Inside a wing with 1 mm skins, this rib takes the load of a rotor boom into the main tube (28.575 mm, at x 122, z 17.5, from leading edge and flat underside). Below, two boom posts meet the underside at x 71 to 107 and 195 to 231, each 16 mm wide, with M5 threads at x 79, 99, 203 and 223 and 4 mm dowels at x 89 and 213 that stand 6.7 mm proud; an M4 x 25 lock screw comes down through the tube at x 122, an 8 mm pin sits at x 250, z 16, a 3.5 mm cable runs along the wing through the rib at x 162, z 20, and a connector fills the space ahead of x 69. One leg landing first pushes the front post up with 1.2 kN and pulls the rear one down with 1.0 kN; the top skin's inside is at z 42 at x 69, 45 at x 122 and 32 at x 262, all bolts go in from above, and 80 ribs are needed a year.

The bolts must not squeeze plastic skin, so the rib has two lands, each 36 mm long, that reach through the lower skin and sit directly on the posts. That calls for metal: 6061-T6, milled from 12.7 mm plate.

The bolt heads sit on a floor 9 mm above the underside, which leaves an M5 x 20 with 11 mm of thread in the post. Keyholes of 9 mm above them let head and tool through. The lock screw has its own seat at z 41, so its head ends just under the skin.

Two windows lighten the rib and leave rails about 4 mm thick above them; the cable passes through the rear one. The floor under the rear window is the longest span: as a beam 101 mm long, fixed at both ends, it sees about 15 N m at its rear end. With 7.9 mm of depth there, that is about 113 MPa against a yield of about 276. This counts on skins and foam webs to hold the rib's rear end; if that end could move freely, the floor would pass yield beside the main tube, so a landing on one leg needs a load test.

The dowel holes are 4.1 mm and place the boom; the bolt holes, at 5.5 mm, only clamp.

The part in build123d (millimetres):

```python
"""Boom rib: x aft from the leading edge, y up from the flat underside (the brief's z), z along the span from the rib's middle."""

import math
from build123d import *

CUT = Mode.SUBTRACT
BOND = 0.1
LEAD_IN = 0.5
CLEAR = {3: 3.4, 4: 4.5, 5: 5.5, 6: 6.6}  # clearance holes
KEY_HOLE, COUNTERBORE = {5: 9, 6: 10.5}, 7.5
SPAN = 3000
WING_X = 595
ROOT_CHORD = 395
TIP_CHORD = 245
JOINT_Y = 520
NOSE_RISE, THICKNESS, CREST, CHIN, STRAIGHT = 0.035, 0.117, 0.3, 0.17, 0.75  # Clark Y, in chords
SKIN, WING_WEDGE = 1, 0.24
SWEEP = math.degrees(math.atan((ROOT_CHORD - TIP_CHORD) / (SPAN / 2 - JOINT_Y)))
SPAR_X, SPAR_Z = 122, 17.5
CENTRE_SPAR_D = 28.575
LOCK_SEAT = 41
HARD_RIB = 12.7
HARD_FROM = 69
HARD_TO = 262
HARD_RAIL = 4
BOLT_FLOOR = 9
LAND_RAMP = 5
DRAG_X, DRAG_Z, DRAG_D = 250, 16, 8
PYLON_X = (684, 808)
POST_L = 36
PYLON_BOLTS = 20
DOWEL_D = 4


def rod(start, end, d, mode=Mode.ADD):
    """A round bar, or with CUT a hole, between two points."""
    way = Vector(end) - Vector(start)
    add(Solid.make_cylinder(d / 2, way.length, Plane(start, z_dir=way)), mode=mode)


def pane(xs, ys, r=0):
    with BuildSketch() as sketch:
        with Locations((sum(xs) / 2, sum(ys) / 2)):
            size = abs(xs[1] - xs[0]), abs(ys[1] - ys[0])
            RectangleRounded(*size, r) if r else Rectangle(*size)
    return sketch.sketch


def holes(points, d):
    with Locations(*points):
        Circle(d / 2, mode=CUT)


def both(v):
    return -v, v


def outline(*runs, at=Plane.XY):
    """The face inside runs of Bezier curves; every second run is taken backward, and lines close the gaps."""
    curves = [c for k, run in enumerate(runs) for c in ([c[::-1] for c in run[::-1]] if k % 2 else run)]
    edges = []
    for curve, after in zip(curves, curves[1:] + curves[:1]):
        edges.append(Edge.make_bezier(*curve) if len(curve) > 2 else Edge.make_line(*curve))
        if math.dist(curve[-1], after[0]) > 1e-6:
            edges.append(Edge.make_line(curve[-1], after[0]))
    return at * Face(Wire(edges))


def lead_in(part, d, size=LEAD_IN):
    """Chamfers the round edges of that diameter."""
    chamfer([e for e in part.edges().filter_by(GeomType.CIRCLE) if abs(2 * e.radius - d) < 0.01], size)


def quarter(nose, crest):
    """A quarter ellipse from a leading edge to where it runs level."""
    k = 0.5523
    return [nose, (nose[0], nose[1] + k * (crest[1] - nose[1])), (crest[0] - k * (crest[0] - nose[0]), crest[1]), crest]


def surface(lead, chord, rise, crest, edge, wedge, straight, inset, short):
    """One side of an aerofoil: elliptic nose, parabolic shoulder, straight run to the trailing edge."""
    top, edge, trail = (lead + CREST * chord, crest - inset), edge - inset, lead + chord
    knee = (lead + straight * chord, edge + wedge * chord * (1 - straight))
    return [quarter((lead + inset, rise), top), [top, (trail - (top[1] - edge) / wedge, top[1]), knee], [knee, (trail - short, edge + wedge * short)]]


def chord_at(y):
    return ROOT_CHORD - max(y - JOINT_Y, 0) * math.tan(math.radians(SWEEP))


def upper(chord, inset=0, short=0):
    return surface(0, chord, NOSE_RISE * chord, THICKNESS * chord, 2 * SKIN, WING_WEDGE, STRAIGHT, inset, short)


def lower(chord, inset=0, short=0):
    return [quarter((inset, NOSE_RISE * chord), (CHIN * chord, inset)), [(CHIN * chord, inset), (chord - short, inset)]]


def wing_room(y, inset=SKIN + BOND, short=10):
    return outline(upper(chord_at(y), inset, short), lower(chord_at(y), inset, short))


PYLON_BOLT_X = [x - WING_X + d for x in PYLON_X for d in both(PYLON_BOLTS / 2)]
BOOM_LANDS = [[x - WING_X + d for d in both(POST_L / 2)] for x in PYLON_X]


def hard_rib(bolts, bolt, lands):
    """An aluminium hardpoint: a frame round the spar, with seats for the bolt heads and key holes above them.
    Its lands reach through the skin, so that the bolts clamp metal on metal"""
    with BuildPart() as rib:
        with BuildSketch():
            add(wing_room(0))
            for x0, x1 in lands:
                Polygon((x0, 0), (x1, 0), (x1 + 2 * LAND_RAMP, 2 * (SKIN + BOND)), (x0 - 2 * LAND_RAMP, 2 * (SKIN + BOND)), align=None)
            add(pane((HARD_FROM, HARD_TO), (0, 60)), mode=Mode.INTERSECT)
            holes([(SPAR_X, SPAR_Z)], CENTRE_SPAR_D + BOND)
            for xs in ((HARD_FROM + HARD_RAIL, SPAR_X - 17), (SPAR_X + 18, DRAG_X - 9)):
                window = (wing_room(0, SKIN + HARD_RAIL) & pane(xs, (BOLT_FLOOR, 60))).face()
                add(window.fillet_2d(3.4, [v for v in window.vertices() if min(abs(v.X - x) for x in xs) < 0.01]), mode=CUT)
            holes([(DRAG_X, DRAG_Z)], DRAG_D + BOND)
        extrude(amount=HARD_RIB / 2, both=True)
        lead_in(rib, CENTRE_SPAR_D + BOND)
        for x in bolts:
            rod((x, 0, 0), (x, BOLT_FLOOR, 0), CLEAR[bolt], CUT)
            rod((x, BOLT_FLOOR, 0), (x, 60, 0), KEY_HOLE[bolt], CUT)
    return rib.part


with BuildPart() as rib:
    add(hard_rib(PYLON_BOLT_X, 5, BOOM_LANDS))
    rod((SPAR_X, SPAR_Z, 0), (SPAR_X, 60, 0), CLEAR[4], CUT)  # the outer panel's lock screw
    rod((SPAR_X, LOCK_SEAT, 0), (SPAR_X, 60, 0), COUNTERBORE, CUT)
    for x in PYLON_X:
        rod((x - WING_X, 0, 0), (x - WING_X, BOLT_FLOOR, 0), DOWEL_D + 0.1, CUT)

result = rib.part
```
